- Carries three bristle tufts under a floor robot and turns at 205 rpm. The user changes it by hand: on with less than 10 N, off with more than 10 N.
- Heights from the floor.
- Steel shaft from above: hexagon 4 mm across flats, from 6.6 to 13.8, chamfered at its lower end, with a round groove 3.4 mm across from 11.8 to 13.1.
- Recess in the robot's underside: 14.8 mm across at its narrowest, from 8 up to 14.9; the hub turns in it. In its middle the flange of the shaft's bush, 6.3 mm across, reaches down to 14.
- Tufts: 2 mm thick, folded on a wire anchor driven into a plain hole; they slope 15° down and sweep a 30 mm radius.
- Torque 2 mN m.
- Dust, hair, sand.
- Two per robot, so 200,000 a year.

It has to snap on and off many times, so the socket is made of spring fingers in polypropylene, which bends without cracking. Six slits part it into six fingers, 6.2 mm long. Their hexagon is 4.16 mm across flats and takes the torque with little play.

Three fingers carry a bead that stands 0.3 mm under the shaft's flats, in the groove. I estimate 5 N to push on and 14 N to pull off, to be tested. A window in the floor under each bead lets the mould form it without slides.

The body is 13 mm across, which leaves about 0.9 mm to the recess, and its underside clears the floor by 3 mm. The three tuft holes slope 15° and would each need a slide, so they are drilled after moulding.

The part in build123d (millimetres):

```python
"""Brush hub."""

from functools import cache
from math import radians, tan
from build123d import *

THIN = 1.2
DRAFT = 0.8
TUFTS = 3
HEX_AF = 4
HEX_Z = (6.6, 13.8)
GROOVE_Z = (11.8, 13.1)
BEAD_AF = 3.4
SOCKET_AF, FINGER_R, FINGER_Z, SLIT_W, BEAD_ANGLES, BEAD_SLOPE = 4.16, 3.3, (7, 13.2), 1, (30, 150, 270), 55
BRUSH_HUB_D = 13
BRUSH_HUB_Z = (3, 10.2)
TUFT_D = 2
TUFT_ROOT = (3.6, 5.5)
TUFT_SLOPE = 15
ADD, CUT, KEEP = Mode.ADD, Mode.SUBTRACT, Mode.INTERSECT


def lean(height, angle=DRAFT):
    """How far a drafted wall moves over that height."""
    return height * tan(radians(angle))


def rounded(x0, x1, y0, y1, r=0):
    with BuildSketch() as sketch:
        with Locations(((x0 + x1) / 2, (y0 + y1) / 2)):
            Rectangle(abs(x1 - x0), abs(y1 - y0))
        if r:
            fillet(sketch.vertices(), r)
    return sketch.sketch


def outline(points, plane=Plane.XY):
    """A closed figure through (u, v) corners; a third number is that corner's radius."""
    with BuildSketch(plane) as sketch:
        with BuildLine():
            Polyline([p[:2] for p in points], close=True)
        make_face()
        for u, v, *r in points:
            if r:
                fillet(sketch.vertices().sort_by_distance((u, v, 0))[0], r[0])
    return sketch.sketch


def drafted(sketch, z0, z1, angle=DRAFT):
    """The sketch at z0, drawn out to z1 and narrowing by the draft."""
    way = (0, 0, 1 if z1 > z0 else -1)
    with BuildPart() as feature:
        extrude(sketch.moved(Pos(0, 0, z0)), amount=abs(z1 - z0), dir=way)
        if angle:
            draft([f for f in feature.faces() if abs(f.normal_at().Z) < 0.01], Plane((0, 0, z0), z_dir=way), angle)
    return feature.part


def spun(points):
    """A profile of (r, z) corners, revolved about z."""
    with BuildPart() as feature:
        revolve(outline(points, Plane.XZ), Axis.Z)
    return feature.part


def pad(sketch, z0, z1, mode=ADD, angle=DRAFT):
    add(drafted(sketch, z0, z1, angle), mode=mode)


def hexagon(across_flats):
    with BuildSketch() as sketch:
        RegularPolygon(across_flats / 2, 6, major_radius=False)
    return sketch.sketch


def tuft_place(k):
    """The floor of a tuft's hole, with z along the tuft."""
    return Rot(0, 0, k * 360 / TUFTS) * Location((TUFT_ROOT[0], 0, TUFT_ROOT[1]), (0, 90 + TUFT_SLOPE, 0))


BEAD_Z = GROOVE_Z[0] + 0.05 + (HEX_AF - BEAD_AF) / 2 / tan(radians(BEAD_SLOPE))


def bead_window():
    """The room under the bead on +x, open through the hub's floor."""
    face, crest, low = SOCKET_AF / 2, BEAD_AF / 2, BRUSH_HUB_Z[0]
    foot = BEAD_Z - (face - crest) / tan(radians(BEAD_SLOPE))
    side = [(crest - 0.7, low), (crest - 0.2, BEAD_Z), (crest, BEAD_Z), (face, foot), (face + 0.09, low)]
    with BuildPart() as window:
        extrude(outline(side, Plane.XZ), amount=2, both=True)
        pad(rounded(0, HEX_AF, -1.15, 1.15), low, BEAD_Z, KEEP, 3)
    return window.part


@cache
def brush_hub_blank():
    """Six fingers take the hexagon, 4 across flats, with play. Three have beads: it clicks on at about 5 N and pulls off at 14."""
    (low, top), r, (root, tip) = BRUSH_HUB_Z, BRUSH_HUB_D / 2, FINGER_Z
    face, crest = SOCKET_AF / 2, BEAD_AF / 2
    bead, window = outline([(face + 0.3, GROOVE_Z[0] - 0.5), (crest, GROOVE_Z[0] - 0.5), (crest, BEAD_Z + 0.3), (face + 0.05, tip), (face + 0.3, tip)], Plane.XZ), bead_window()
    with BuildPart() as hub:
        add(spun([(0, low + 0.6), (r - 2.6, low + 0.6), (r - 2.2, low), (r - 0.15, low, 0.8), (r, top), (r - THIN, top), (r - 1.3, root),
                  (FINGER_R, root), (FINGER_R - lean(tip - root), tip), (0, tip)]))
        pad(hexagon(SOCKET_AF), HEX_Z[0], tip, CUT, -0.5)
        for angle in BEAD_ANGLES:
            extrude(bead.moved(Rot(0, 0, angle)), amount=0.6, both=True)
            add(window.moved(Rot(0, 0, angle)), mode=CUT)
        for angle in (0, 60, 120):
            pad(rounded(-FINGER_R - 0.5, FINGER_R + 0.5, -SLIT_W / 2, SLIT_W / 2).moved(Rot(0, 0, angle)), root, tip, CUT, -0.5)
    return hub.part


@cache
def make_brush_hub():
    with BuildPart() as hub:
        add(brush_hub_blank())
        with Locations(*[tuft_place(k) for k in range(TUFTS)]):
            Cylinder(TUFT_D / 2, BRUSH_HUB_D, align=(Align.CENTER, Align.CENTER, Align.MIN), mode=CUT)
    return hub.part


result = make_brush_hub()
```
